- A removable piece of deck between rows of conveyor rollers. People walk on it. The pallets run on the rollers and never touch it.
- Datum: the panel's middle, and its underside.
- Opening: 930 across, 855 along.
- Supports: bars 38 wide at ±142.5 along, and a support under each end edge. All have M6 threads, at ±437 across on every support and also at ±190 on the end ones; the end lines lie at ±415 along.
- Rollers: 80 diameter, 32 wide, axles 25.1 below the underside; at ±142.5 and ±427.5 across, and at 0 and ±285 along.
- A light sensor looks up from below at 0 across, 142.5 along.
- Load: a 1 kN footstep. Shoes may be wet.
- 12 a year.

The rollers' tops stand 14.9 mm above the underside, so plate, tread and screw heads together must stay well below that. I take 4.76 mm S235. A 1 kN step between bars, spread over 150 mm of width less a 40 mm slot, bends it at about 150 MPa.

At the underside an 80 mm roller is 62 long. Slots of 40 x 90 leave 4 mm beside it and 14 at each end. The twelve screws are countersunk, so nothing stands in a pallet's way. A 14 mm hole lets the sensor see out.

For grip, the plate has lugs 28 x 6 and 0.8 high, turned 45 degrees alternately. They are embossed, which lets me leave them out around slots, screws and edges.

Slots and lugs repeat, so a turret press makes both in one clamping with small standard tools. The screw holes are then drilled and countersunk, and the panel is painted.

CAD program (build123d, mm):

```python
"""Short centre panel."""

from build123d import *

PITCH = 285  # rollers, both ways
COLUMNS = [(k - 3.5) * PITCH for k in range(8)]
DECK_T = 4.76
DECK_X, RECESS_X0, RECESS_X1, SEAM = 1160, 465, 750, 1
SLOT_W, SLOT_L, SENSOR_HOLE_D = 40, 90, 14
SINK_D, DECK_HOLE_D, SEAM_SCREW = 13.44, 6.6, 12.5
SCREW_X = {"centre": ([-437, 437], [-190, 190], []), "outer": ([493, 1135], [956], [717, 767]), "narrow": ([767, 1135], [956], [])}
PANELS = {
    "Long centre panel": (-RECESS_X0 + SEAM, RECESS_X0 - SEAM, 4, SCREW_X["centre"], 0),
    "Short centre panel": (-RECESS_X0 + SEAM, RECESS_X0 - SEAM, 3, SCREW_X["centre"], PITCH / 2),
    "Long outer panel": (RECESS_X0 + SEAM, DECK_X, 4, SCREW_X["outer"], None),
    "Short outer panel": (RECESS_X0 + SEAM, DECK_X, 3, SCREW_X["outer"], None),
    "Narrow panel": (RECESS_X1, DECK_X, 4, SCREW_X["narrow"], None),
}
TREAD_PITCH = PITCH / 6
LUG_L, LUG_W, LUG_H, LUG_ROOM = 28, 6, 0.8, 22.5
CUT = Mode.SUBTRACT


def tread_spots(x0, x1, length, openings):
    """Middle and angle of each lug on a plate, clear of its edges and of openings (x, y, width, length)."""
    nx, ny = (int((size - 2 * LUG_ROOM) / TREAD_PITCH) + 1 for size in (x1 - x0, length))
    spots = [((x0 + x1) / 2 + (i - (nx - 1) / 2) * TREAD_PITCH, (j - (ny - 1) / 2) * TREAD_PITCH, 45 if (i + j) % 2 else -45) for i in range(nx) for j in range(ny)]
    return [(x, y, a) for x, y, a in spots if all(abs(x - u) > w / 2 + LUG_ROOM or abs(y - v) > l / 2 + LUG_ROOM for u, v, w, l in openings)]


def embossed(plate, spots):
    """The plate with a lug raised at each spot, and its pit below."""
    with BuildPart() as lug:
        with BuildSketch():
            Rectangle(LUG_L + 2 * LUG_H, LUG_W + 2 * LUG_H)
        extrude(amount=LUG_H, taper=45)
    foot, *skin = lug.faces().sort_by(Axis.Z)
    under, *faces, top = plate.faces().sort_by(Axis.Z)
    for face, z in ((under, 0), (top, DECK_T)):
        pattern = [Location((x, y, z), angle) for x, y, angle in spots]
        faces.append(Face(face.outer_wire(), [*face.inner_wires(), *(p * foot.outer_wire() for p in pattern)]))
        faces += [p * side for p in pattern for side in skin]
    return Solid(Shell(faces))


def panel_layout(name):
    x0, x1, rows, (on_all, at_ends, on_first), sensor_y = PANELS[name]
    slots = [(x, (k - (rows - 1) / 2) * PITCH, SLOT_W, SLOT_L) for x in COLUMNS if x0 < x < x1 for k in range(rows)]
    bars, ends = [(k - rows / 2) * PITCH for k in range(1, rows)], [s * (rows * PITCH / 2 - SEAM_SCREW) for s in (-1, 1)]
    screws = [(x, y) for columns, lines in ((on_all, bars + ends), (at_ends, ends), (on_first, (bars[0], bars[-1]))) for x in columns for y in lines]
    return x0, x1, rows * PITCH - 2 * SEAM, slots, screws, [] if sensor_y is None else [(0, sensor_y)]


def lugs_of(x0, x1, length, slots, screws, plain):
    return tread_spots(x0, x1, length, slots + [(x, y, SENSOR_HOLE_D + 8, SENSOR_HOLE_D + 8) for x, y in screws + plain])


layout = panel_layout("Short centre panel")

x0, x1, length, slots, screws, plain = layout
with BuildPart() as plate:
    with BuildSketch():
        with Locations(((x0 + x1) / 2, 0)):
            Rectangle(x1 - x0, length)
        with Locations(*[s[:2] for s in slots]):
            Rectangle(*slots[0][2:], mode=CUT)
        for spot in plain:
            with Locations(spot):
                Circle(SENSOR_HOLE_D / 2, mode=CUT)
    extrude(amount=DECK_T)
    for x, y in screws:
        with Locations((x, y, DECK_T)):
            CounterSinkHole(DECK_HOLE_D / 2, SINK_D / 2, counter_sink_angle=90)

result = embossed(plate.part, lugs_of(*layout))
```
